In a pneumatic gripper, this part turns the stroke of one piston into the radial travel of three jaws, 120° apart, both ways. Datum: the face where its rod meets the piston, z towards the jaws, jaws shut.

- Piston: 12 mm socket, 2.8 mm deep. An M5 bolt reaches 6.2 mm into the rod. A 6 × 1.5 O-ring seals against the rod's end.
- Body: 12 mm rod bore from z 8.7 to 13.2, with a 12 × 1.5 O-ring. Above it is a 16 mm well with three arms 8.06 mm wide.
- Jaws: undersides at z 14.75. Each has a T-slot 8 wide and 3 deep, behind lips 2.5 thick and 4.2 apart. It leans 36° from the axis, inwards going up; its floor meets the underside at radius 15.03.
- It lifts by 5.92 mm and must stay below a fixed plate at z 24.7.
- Force: 690 N down, 750 N up, once a second, greased.
- It is lowered into the slots from above.
- 5,000 a year.

Rod and hooks are one piece, so no joint can spoil the hooks' position to the rod. It is turned from 16MnCr5 bar, milled to three arms, case hardened and ground, because the hooks slide under load at every grip.

Each arm is 7.6 mm wide and its neck 3.8 mm, which leaves 0.2 mm a side in the slot. Across the slope the hook has 0.1 mm of play. Pulling down, each hook carries about 350 N on two shoulders, some 23 MPa over 15 mm².

The head is 4.8 mm high. Fully raised, it stays 0.38 mm under the plate. Chamfers of 0.5 mm under the hooks help them find the three slots together.

The rod is 11.94 mm, with a tapered end that spreads its seal and a relief 1.2 mm wide at its root for the grinding wheel.

The part in build123d (millimetres):

```python
"""Wedge. Origin: on the axis, where the rod meets the underside of the hooks."""

from math import cos, radians, sin, tan
from build123d import *

PLAY = 0.06  # running fits
LEAD_IN = 0.3
DRILL_POINT = 140
PITCH = {3: 0.5, 4: 0.7, 5: 0.8, 6: 1.0}
JAW_ANGLES = (270, 30, 150)
JAW_STROKE = 4  # 8 on the diameter
OVERTRAVEL = 0.3  # makes up for the play of hooks and guides and the limits of the stops
JAW_TRAVEL = JAW_STROKE + OVERTRAVEL
SLOPE = 36  # of the hooks, from the piston's axis
PISTON_STROKE = round(JAW_TRAVEL / tan(radians(SLOPE)), 2)
PILOT_DEPTH = 2
RING_T = 1.75
ROD_BORE_D = 12
CAP_T = 4.25
CAP_Z = PILOT_DEPTH + RING_T
SEAL_LEAD_W = 0.4
ROD_LEAD_H = 1.1
ROOF_Z = 26
WELL_Z = 30.5
JAW_L = 21
RIB_H = 7.2
JAW_R = 20.3  # from the axis to the middle of a shut jaw
NOSE_W = 11
SLOT_W, SLOT_T, SLOT_NECK, LIP_T = 8, 3, 4.2, 2.5  # the sloping T-slot
SLOT_TOE_R = JAW_R - JAW_L / 2 + RIB_H * tan(radians(SLOPE))  # where that slot's floor meets the underside of a shut jaw
GUIDE_Z = 32
JAW_Z = GUIDE_Z + PLAY / 2
PISTON_Z = CAP_Z + CAP_T
PISTON_H = ROOF_Z - PISTON_STROKE - PISTON_Z
SOCKET_DEPTH = 2.8
BOLT_M = 5
WEDGE_D, WEDGE_H, WEDGE_FILLET = 30, 4.8, 3.2
WEDGE_Z = WELL_Z + 0.4
HOOK_ANGLES = [(angle - JAW_ANGLES[0]) % 360 for angle in JAW_ANGLES]
HOOK_W, HOOK_NECK, HOOK_PLAY, LIP_ROOM = SLOT_W - 0.4, SLOT_NECK - 0.4, 0.1, 0.3
HOOK_TOE_R = SLOT_TOE_R + (JAW_Z - WEDGE_Z) * tan(radians(SLOPE))
HOOK_HEEL_R = HOOK_TOE_R - SLOT_T / cos(radians(SLOPE))
HOOK_LEAD = 0.5  # chamfers under the hooks and on the jaws' lips
ROD_D = ROD_BORE_D - PLAY
ROD_L = WEDGE_Z - (PISTON_Z + PISTON_H - SOCKET_DEPTH)
ROD_THREAD, ROD_DRILL = 8, 10
ROD_RELIEF_D, ROD_RELIEF_W = 11.4, 1.2
UPWARD = (Align.CENTER, Align.MIN)
OUTWARD = (Align.MIN, Align.CENTER)


def polar(radius, angle, z=0):
    return radius * cos(radians(angle)), radius * sin(radians(angle)), z


def radial(radius, angles, z=0):
    """Places on a circle, each with its x pointing away from the axis."""
    return [Location(polar(radius, angle, z), (0, 0, angle)) for angle in angles]


def facing_out(radius, angle, z):
    """An upright plane that faces away from the axis."""
    return Plane(polar(radius, angle, z), x_dir=polar(1, angle + 90), z_dir=polar(1, angle))


def across_slope(toe):
    """The plane square to a hook: x across the jaw, y from the slot's floor toward its lips."""
    return Plane((toe, 0, 0), x_dir=(0, 1, 0), z_dir=(-sin(radians(SLOPE)), 0, cos(radians(SLOPE))))


def drilling(d, depth, thread=0, pointed=True):
    """What a blind hole takes away below z = 0: a chamfered mouth, a thread so deep, and the drill's point."""
    core = (d - PITCH[d] if thread else d) / 2
    point = core / tan(radians(DRILL_POINT / 2)) if pointed else 0
    threaded = [(d / 2, -thread), (core, -thread)] if thread else []
    with BuildPart() as hole:
        with BuildSketch(Plane.XZ):
            Polygon((0, 0), (d / 2 + LEAD_IN, 0), (d / 2, -LEAD_IN), *threaded, (core, -depth), (0, -depth - point), align=None)
        revolve(axis=Axis.Z)
    return hole.part


slopes = [Plane(place * across_slope(HOOK_TOE_R).location) for place in radial(0, HOOK_ANGLES)]
bolt_hole = drilling(BOLT_M, ROD_DRILL, ROD_THREAD)
with BuildPart() as wedge:
    # Three arms
    with BuildSketch() as arms:
        with Locations(radial(0, HOOK_ANGLES)):
            Rectangle(WEDGE_D, HOOK_W, align=OUTWARD)
        fillet(arms.vertices().sort_by_distance((0, 0, 0))[:3], WEDGE_FILLET)
        Circle(WEDGE_D / 2, mode=Mode.INTERSECT)
    extrude(amount=WEDGE_H)

    # Each arm's sloping face pushes a jaw out; the shoulders of its two grooves pull it in
    with BuildSketch(*slopes):
        with Locations((0, HOOK_PLAY / 2 - WEDGE_H)):
            Rectangle(NOSE_W, WEDGE_H, align=UPWARD)
        with Locations([(side * (HOOK_NECK + HOOK_W / 2) / 2, SLOT_T - HOOK_PLAY / 2) for side in (1, -1)]):
            Rectangle(HOOK_W / 2, LIP_T + LIP_ROOM, align=UPWARD)
    extrude(amount=WEDGE_D / 2, both=True, mode=Mode.SUBTRACT)

    # Lead-ins under the hooks: along both flanks, and round the toes
    with BuildSketch(*[facing_out(HOOK_HEEL_R - 2 * HOOK_LEAD, angle, 0) for angle in HOOK_ANGLES]):
        with GridLocations(HOOK_W, 0, 2, 1):
            RegularPolygon(HOOK_LEAD, 4)
    extrude(amount=WEDGE_D / 2, mode=Mode.SUBTRACT)
    with BuildSketch(Plane.XZ):
        with Locations((WEDGE_D / 2, 0)):
            RegularPolygon(LEAD_IN, 4)
    revolve(axis=Axis.Z, mode=Mode.SUBTRACT)

    # Rod, with a lead-in for its seal and a relief for the grinding wheel
    with BuildSketch(Plane.XZ):
        Polygon((0, 0), (0, -ROD_L), (ROD_D / 2 - SEAL_LEAD_W, -ROD_L), (ROD_D / 2, ROD_LEAD_H - ROD_L),
                (ROD_D / 2, -ROD_RELIEF_W), (ROD_RELIEF_D / 2, -ROD_RELIEF_W), (ROD_RELIEF_D / 2, 0), align=None)
    revolve(axis=Axis.Z)
    with Locations((0, 0, -ROD_L)):
        add(bolt_hole, rotation=(180, 0, 0), mode=Mode.SUBTRACT)

result = wedge.part
```
